- A mower's cutter motor stands in a round cup that moves up and down through a well in the chassis floor. This part closes the gap between them.
- Datum: the well's axis; z = 0 on top of its collar.
- Well: bore 63 mm; collar 69 mm outside.
- Cup: slides 35 mm, only when the owner sets the height. Where it passes, it measures 58.1 mm at the highest setting and 58.7 mm at the lowest, and can stand 0.45 mm off centre.
- A flat clamping ring, 59.8 mm inside and 74.6 mm outside, comes to rest at z = 2.3.
- The cutter sinks by its own weight and springs, at least 10 N, so drag must stay well below that.
- Wet grass, grit and hose water come from below; 0 to 40 °C, IP55.
- 20,000 a year.

The seal has to follow a tapered, slightly off-centre cup and still let it sink under 10 N. That calls for a soft, thin lip, so I press it in nitrile rubber.

The lip is 4 mm long below the collar and 0.8 mm thick at its edge, with a free bore of 56.4 mm. It bites 0.8 mm into the cup at the highest setting and 1.15 mm at the lowest. With the cup 0.45 mm off centre, about 0.4 mm remains on the slack side. The lip points down, so grit is wiped off as the cup rises. I estimate its drag at 4 N, to be tested with dirt on it.

The flange is 2 mm thick and carries a bead 0.9 mm high. The ring stops at 2.3 mm, so it squeezes the bead by 0.6 mm: a narrow line seals with little force. A skirt 2 mm deep fits round the outside of the collar and centres the seal before it is clamped.

CAD program (CadQuery, mm):

```python
"""Cup seal. Its flange is clamped by its bead on the collar of the well; its lip points down, at the dirt, and wipes the cup."""

import math
import cadquery as cq

CUP_R = 29
WELL_R = 31.5
SEAL_FLANGE = 2
LIP_BITE = 0.8
LIP_T, LIP_L = 0.8, 4  # its lip is thin and long, so that the cutter sinks through it by its own weight and springs
SEAL_BEAD, SEAL_CREST_R = 0.9, 0.4  # the bead on its flange: height, and radius of its crest


def tan(degrees):
    return math.tan(math.radians(degrees))


collar, lip, bead, tip = WELL_R + 3.1, CUP_R - LIP_BITE, WELL_R + 1.5, SEAL_BEAD + SEAL_CREST_R
# where the flanks of the bead, 30 degrees off the axis, run into its crest
crest_x = SEAL_CREST_R * math.cos(math.radians(30))
crest_z = SEAL_FLANGE + SEAL_BEAD - SEAL_CREST_R / 2

result = (
    cq.Workplane("XZ")
    .moveTo(collar, -2)
    .lineTo(collar + 2, -2)
    .lineTo(collar + 2, SEAL_FLANGE)
    .lineTo(bead + tip * tan(30), SEAL_FLANGE)
    .lineTo(bead + crest_x, crest_z)
    .threePointArc((bead, SEAL_FLANGE + SEAL_BEAD), (bead - crest_x, crest_z))
    .lineTo(bead - tip * tan(30), SEAL_FLANGE)
    .lineTo(WELL_R - 0.9, SEAL_FLANGE)
    .lineTo(lip, 0.3 - LIP_L)
    .lineTo(lip, -LIP_L)
    .lineTo(lip + LIP_T, -LIP_L)
    .lineTo(WELL_R - 0.6, 0)
    .lineTo(collar, 0)
    .close()
    .revolve(360, (0, 0, 0), (0, 1, 0))
)
```
